On our linear axis a steel band, 12 × 0.15 mm, seals a slot. The moving driver has to pass under it. Design the piece that rides in the driver and lifts the band, which slides over it at 500 mm/s.

Heights count from the band's seat, lengths from the driver's middle. The band's path is shared with two end caps: a flat crest 8.8 mm high out to ±12 mm, then two arcs of 45.4 mm radius each way, down to the seat at ±51 mm. The piece rests on a bridge, 42 mm long, with its top at 6.3 mm. The bridge joins the channel's walls with 3 mm radii at its ends. The channel is 12.6 mm wide, and its roof is 14.3 mm high. Nothing may rub on the seat below. During assembly it must go in from the driver's end and drop over the bridge, held only by the band. 400 a year, with a trace of oil.

The band slides on this piece all its life, so it is acetal, which runs on steel with little grease. The outline is a flat wave, which is milled from plate once the plate's edge has been faced and notched; 400 a year do not call for a mould.

The top follows the band's path, 0.05 mm lower. I stop at ±35 mm, where the ramp is down to about 3 mm; beyond that the band finds its own way to the seat.

A notch sits over the bridge with 0.2 mm of play at each end. The two legs beside it carry the thrust of the sliding band, so no screw is needed. Their corners are rounded by 3 mm to clear the bridge's roots. They end 1.8 mm above the seat and touch nothing. The saddle is thus 6.95 mm high, and passes through the 8 mm between bridge and roof before it drops into place.

Over the bridge about 2.4 mm of plastic remains in the middle, and 1.5 beside the legs. Round the legs' corners it thins to 0.8 at the saddle's sides. The width is 11.5 mm, so the saddle moves freely in the channel. When both are centred, the band overlaps it by 0.25 mm a side; when the saddle lies against a wall of the channel, it stands out 0.3 mm beside the band.

The model, in FreeCAD:

```python
"""Band saddle. Sits astride the bridge, where the band holds it, and lifts the band off the slot.

x is the height, counted from the middle of the 45 mm profile that has the slot: the band's seat
lies at x = BAND_X = 22.2. y is the length from the driver's middle, z the width.
"""

import math
import FreeCAD as App
import Part
from FreeCAD import Vector

SIZE = 45
HALF = SIZE / 2
RECESS_DEPTH = 0.3
BAND_X = HALF - RECESS_DEPTH
LIFT, LIFT_CREST, LIFT_FOOT = 8.8, 12, 51  # the band's wave inside the driver
LIFT_ANGLE = 2 * math.atan(LIFT / (LIFT_FOOT - LIFT_CREST))
LIFT_R = (LIFT_FOOT - LIFT_CREST) / 2 / math.sin(LIFT_ANGLE)
CARRIAGE_L = 106
SADDLE_L, SADDLE_W, SADDLE_BASE, SADDLE_PLAY = 70, 11.5, 24, 0.05
NOTCH_PLAY = 0.2  # of the saddle on the bridge
FIN_L = 42
BRIDGE_OUT = 28.5
BRIDGE_R = 3


def wave(offset=0.0):
    """The band's way from the crest of its wave down to the profile, offset outward: (x, y) of
    the start, middle and end of the upper arc, then of the middle and end of the lower one."""
    upper = [(BAND_X + LIFT - LIFT_R + (LIFT_R + offset) * math.cos(a), LIFT_CREST + (LIFT_R + offset) * math.sin(a)) for a in (0, LIFT_ANGLE / 2, LIFT_ANGLE)]
    lower = [(BAND_X + LIFT_R - (LIFT_R - offset) * math.cos(a), LIFT_FOOT - (LIFT_R - offset) * math.sin(a)) for a in (LIFT_ANGLE / 2, 0)]
    return upper + lower


def beside_wave(offset, x, y_end):
    """The area between the wave, offset outward, and the line at x, for y from -y_end to y_end."""
    right = [Vector(px, py, 0) for px, py in wave(offset)]
    left = [Vector(p.x, -p.y, 0) for p in right]
    foot = right[4].x
    ends = Part.makePolygon([
        right[4], Vector(foot, y_end, 0), Vector(x, y_end, 0),
        Vector(x, -y_end, 0), Vector(foot, -y_end, 0), left[4],
    ])
    return Part.Face(Part.Wire([
        Part.makeLine(left[0], right[0]),
        Part.Arc(right[0], right[1], right[2]).toShape(),
        Part.Arc(right[2], right[3], right[4]).toShape(),
        *ends.Edges,
        Part.Arc(left[4], left[3], left[2]).toShape(),
        Part.Arc(left[2], left[1], left[0]).toShape(),
    ]))


area = beside_wave(-SADDLE_PLAY, 0, CARRIAGE_L)
area.translate(Vector(0, 0, -SADDLE_W / 2))
saddle = area.extrude(Vector(0, 0, SADDLE_W))
saddle = saddle.common(Part.makeBox(2 * LIFT, SADDLE_L, SADDLE_W, Vector(SADDLE_BASE, -SADDLE_L / 2, -SADDLE_W / 2)))

# the notch, between two legs that clear the bridge's roots
notch_h = BRIDGE_OUT - SADDLE_BASE
notch_l = FIN_L + 2 * (NOTCH_PLAY + BRIDGE_R)
notch = Part.makeBox(notch_h, notch_l, 2 * SADDLE_W, Vector(SADDLE_BASE, -notch_l / 2, -SADDLE_W))
for k in (-1, 1):
    y = k * (FIN_L / 2 + NOTCH_PLAY + SADDLE_L / 2)
    leg = Part.makeBox(notch_h, SADDLE_L, SADDLE_W, Vector(SADDLE_BASE, y - SADDLE_L / 2, -SADDLE_W / 2))
    leg = leg.makeFillet(BRIDGE_R, [e for e in leg.Edges if e.BoundBox.XLength > notch_h / 2])
    notch = notch.cut(leg)

result = saddle.cut(notch).removeSplitter()
Part.show(result)
```
